The arm passes a servo's torque to the steering rods of a model car. It belongs on a brass hub that is already designed. Heights are from the hub's flange, on which the arm rests.

- Hub: flange 10 mm across; above it a diamond knurl 8.6 mm across and 2 mm high, then a plain ring 7.4 mm across up to 3 mm.
- The ring's top stays open for the fixing screw.
- Rods of 1.2 mm wire hook in on either side of the hub. Buyers want at least three radii, from 9 mm or less to 16 mm or more.
- Stall torque 1.4 N m in either direction, all of it on one rod.
- The arm must not work loose on the hub, and it takes crashes and stones.
- −10 to 50 °C, wet; 20,000 a year.

Moulding the arm round the hub fills the knurl completely, so there is no press fit to loosen. Stall puts 1,400 / (π × 8.6 × 2 × 4.3) = 6 MPa of shear on that joint. PA6-GF30 is stiff enough for steering and moulds easily round an insert.

The arm is 43 mm long, 12 mm wide and 3 mm thick, with round ends. It is weakest beside the hub, where 1.7 mm of plastic remains on each side of the knurl. Taking the full 1.4 N m there gives about 29 MPa, well within the material.

Each side has three 1.4 mm holes, at 7.5, 13 and 18.5 mm. The outermost keeps the rod force lowest, at 76 N, and has 2.3 mm of plastic beyond it. The top is flush with the hub's ring, and its edge is rounded by 0.3 mm.

The model, in FreeCAD:

```python
"""Horn arm."""

import math

import FreeCAD as App
import Part
from FreeCAD import Vector

DRAFT = 0.6
EDGE_R = 0.3
HORN_L = 43
HORN_W = 12
HORN_T = 3
HORN_HOLE_D, HORN_HOLE_FIRST, HORN_HOLE_PITCH, HORN_HOLES = 1.4, 7.5, 5.5, 3
HUB_RING_D = 7.4
HUB_KNURL_D = 8.6
HUB_KNURL_H = 2

Z = Vector(0, 0, 1)
end_x = (HORN_L - HORN_W) / 2
bottom_r = HORN_W / 2
top_r = bottom_r - HORN_T * math.tan(math.radians(DRAFT))

# Drafted bar with a half cone at each end
profile = Part.makePolygon([
    Vector(-end_x, -bottom_r, 0),
    Vector(-end_x, bottom_r, 0),
    Vector(-end_x, top_r, HORN_T),
    Vector(-end_x, -top_r, HORN_T),
    Vector(-end_x, -bottom_r, 0),
])
bar = Part.Face(profile).extrude(Vector(2 * end_x, 0, 0))
half_cone = Part.makeCone(bottom_r, top_r, HORN_T, Vector(0, 0, 0), Z, 180)
ends = [
    half_cone.rotated(Vector(0, 0, 0), Z, -90 * side).translated(Vector(side * end_x, 0, 0))
    for side in (-1, 1)
]
arm = bar.multiFuse(ends).removeSplitter().Solids[0]

top_edges = [e for e in arm.Edges if e.CenterOfMass.z > HORN_T - 0.01]
arm = arm.makeFillet(EDGE_R, top_edges)

for side in (-1, 1):
    for k in range(HORN_HOLES):
        x = side * (HORN_HOLE_FIRST + k * HORN_HOLE_PITCH)
        arm = arm.cut(Part.makeCylinder(HORN_HOLE_D / 2, HORN_T + 2, Vector(x, 0, -1)))
arm = arm.cut(Part.makeCylinder(HUB_RING_D / 2, HORN_T + 2, Vector(0, 0, -1)))
arm = arm.cut(Part.makeCylinder(HUB_KNURL_D / 2, HUB_KNURL_H))

result = arm
Part.show(result)
```
